In the front of a tilting cradle is a window on the worm drive's oil bath. Design its cover, which also carries a sight glass and a plug.

Measure from the centre of the cradle's recess, x right and y up. The recess is 116 x 46 mm with 5 mm corner radii and 10.8 mm deep. Its floor has M4 threads at x ±50.5, y ±17, and a window of 66 x 28 mm centred at (6.5, -1.5). A flat 1 mm gasket lies on the floor and should be squeezed to 0.8 mm.

The glass screws in at (-10.5, 0): G1/2, 24 mm hexagon. The plug sits in front of the worm at (25.5, -3): G1/2, head 27 mm across and 5 mm high, to end flush.

The cradle tilts from -30 to +120 degrees, so oil can reach every joint; flood coolant hits the outside. Yearly need: 300.

The cover must seal a wet window at every tilt and give two pipe threads enough metal. I mill it from C45 and paint it.

At 115 x 45 mm it leaves 0.5 mm all round in the recess. It is 10 mm thick: with 0.8 mm of squeezed gasket this fills the 10.8 mm depth, so the cover lies flush with the cradle.

The threads need that thickness. The glass is sunk 4 mm and the plug 5 mm, which leaves 6 and 5 mm of G1/2 thread, or 3.3 and 2.8 turns. An 8 mm plate would leave the plug less than two turns. The glass has a 33 mm recess, so a thin-walled socket fits round its hexagon; the plug has 28 mm for its 27 mm head.

Four M4 cap screws at the corners press the gasket. Their 4 mm heads lie in counterbores 4.5 mm deep.

The model, in FreeCAD:

```python
"""Inspection plate."""

import FreeCAD as App
import Part
from FreeCAD import Vector

CLEAR = {3: 3.4, 4: 4.5, 5: 5.5, 6: 6.6, 8: 9, 10: 11, 12: 13.5}
HEAD = {3: 5.5, 4: 7, 5: 8.5, 6: 10, 8: 13, 10: 16, 12: 18}
G12 = 20.955  # pipe thread G1/2
HATCH = (115, 45)
HATCH_T = 10


def corners(length, width):
    return [Vector(i * length / 2, j * width / 2, 0) for i in (-1, 1) for j in (-1, 1)]


def drilled(places, d, depth):
    return [Part.makeCylinder(d / 2, depth, p - Vector(0, 0, depth)) for p in places]


def counterbored(places, m, depth, sunk):
    return drilled(places, CLEAR[m], depth) + drilled(places, HEAD[m] + 1, sunk)


HATCH_GLASS, HATCH_PLUG, HATCH_SCREWS = [Vector(-10.5, 0, 0)], [Vector(25.5, -3, 0)], corners(101, 34)
GLASS_SUNK, PLUG_SUNK = 4, 5
HATCH_HOLES = [
    *counterbored(HATCH_SCREWS, 4, HATCH_T, 4.5),
    *drilled(HATCH_GLASS, 33, GLASS_SUNK),
    *drilled(HATCH_PLUG, 28, PLUG_SUNK),
    *drilled(HATCH_GLASS + HATCH_PLUG, G12, HATCH_T),
]

plate = Part.makeBox(*HATCH, HATCH_T, Vector(-HATCH[0] / 2, -HATCH[1] / 2, -HATCH_T))
plate = plate.makeFillet(4.5, [e for e in plate.Edges if abs(e.Length - HATCH_T) < 1e-6])
for hole in HATCH_HOLES:
    plate = plate.cut(hole)

result = plate.removeSplitter()
Part.show(result)
```
